Inside a delivery robot's base, 2,000 a year, one piece carries the motor driver and two circuit boards just above the battery, whose top is 5 mm below it. With x to the left and y to the rear of the base's centre, it stands on four M4 spacers at (±42, −132) and (±97, 106); the driver, 150 × 97 mm and 430 g, has four M4 holes 141 × 60 apart round (0, −45). A 120 × 140 board is centred at (65, 112), with holes at (±55.5, ±65.5), (±55.5, 0) and (15, ±65.5) from its middle, and an 80 × 140 board at (−45, 112), with holes at (±35.5, ±65.5) and (±35.5, 0). A lidar 64 mm square, centred at (0, −165), must be lowered past the front edge for service, together with the cradle under it, which reaches out to x = ±61 and back to y = −144. The motor cables need tying down near (±80, −142).

Everything stands on one level, so a flat plate will do: 2 mm 5052 aluminium, laser-cut, with no bends. The battery is only 5 mm below, so nothing may hang underneath. Driver studs and board standoffs are therefore pressed in from below and end flush; the plate has four 4 mm holes for the studs and fourteen of 4.2 mm for the standoffs.

The outline follows what it carries. It is 208 mm wide, and on the left it widens behind y = 35 to x = 128, which is 3 mm beyond the larger board's edge.

The lidar's back face is at y = −133. A notch in the front edge goes back to y = −124 and is a little wider than the lidar, so it passes straight down. Its cradle is wider and comes down with it, so beside the notch the edge stays back at y = −140, 4 mm behind the cradle, as far as x = ±64. Outside that, two tabs run forward to y = −151 and give the cable ties a footing. Corners are rounded to 5 mm, and the spacers' holes are 4.5 mm.

The model, in CadQuery:

```python
"""Electronics tray. Notched in front, so that the lidar can be lowered past it. Studs and standoffs end flush with its underside, over the battery."""

import cadquery as cq

SIDES = (1, -1)
SHEET_T = 2
CLEAR = {3: 3.4, 4: 4.5, 5: 5.5, 6: 6.6}
STANDOFF_D = 4.2


def mirrored(*points):
    return [(s * p[0], *p[1:]) for p in points for s in SIDES]


def corners(x, y, width, length):
    return [(x + i * width / 2, y + j * length / 2) for i in SIDES for j in SIDES]


SPACERS = mirrored((42, -132), (97, 106))
DRIVER_Y = -45
DRIVER_STUDS = corners(0, DRIVER_Y, 141, 60)
POWER_BOARD = (120, 140)
CONTROLLER_BOARD = (80, 140)
BOARD_EDGE = 4.5
POWER_X = 65
CONTROLLER_X = -45
BOARD_Y = 112
POWER_HOLES, CONTROLLER_HOLES = [corners(0, 0, *[v - 2 * BOARD_EDGE for v in size]) + mirrored((size[0] / 2 - BOARD_EDGE, 0))
                                 for size in (POWER_BOARD, CONTROLLER_BOARD)]
POWER_HOLES += [(15, s * (POWER_BOARD[1] / 2 - BOARD_EDGE)) for s in SIDES]
BASE_BOARD_SCREWS = [(middle + x, BOARD_Y + y) for middle, points in ((POWER_X, POWER_HOLES), (CONTROLLER_X, CONTROLLER_HOLES)) for x, y in points]


def both_sides(points):
    """An outline from its half at +x."""
    return [(-x, y) for x, y in reversed(points) if x] + list(points)


wing = POWER_X + POWER_BOARD[0] / 2 + 3
outline = both_sides([(30, -124), (37, -140), (64, -140), (70, -151), (91, -151), (91, -100), (104, -80)])
outline += [(104, 35), (wing, 35), (wing, 186), (-104, 186)]

result = (
    cq.Workplane("XY")
    .polyline(outline)
    .close()
    .extrude(SHEET_T)
    .edges("|Z")
    .fillet(5)
)
for points, d in ((SPACERS, CLEAR[4]), (DRIVER_STUDS, 4), (BASE_BOARD_SCREWS, STANDOFF_D)):
    result = result.cut(cq.Workplane("XY").pushPoints(points).circle(d / 2).extrude(SHEET_T))
```
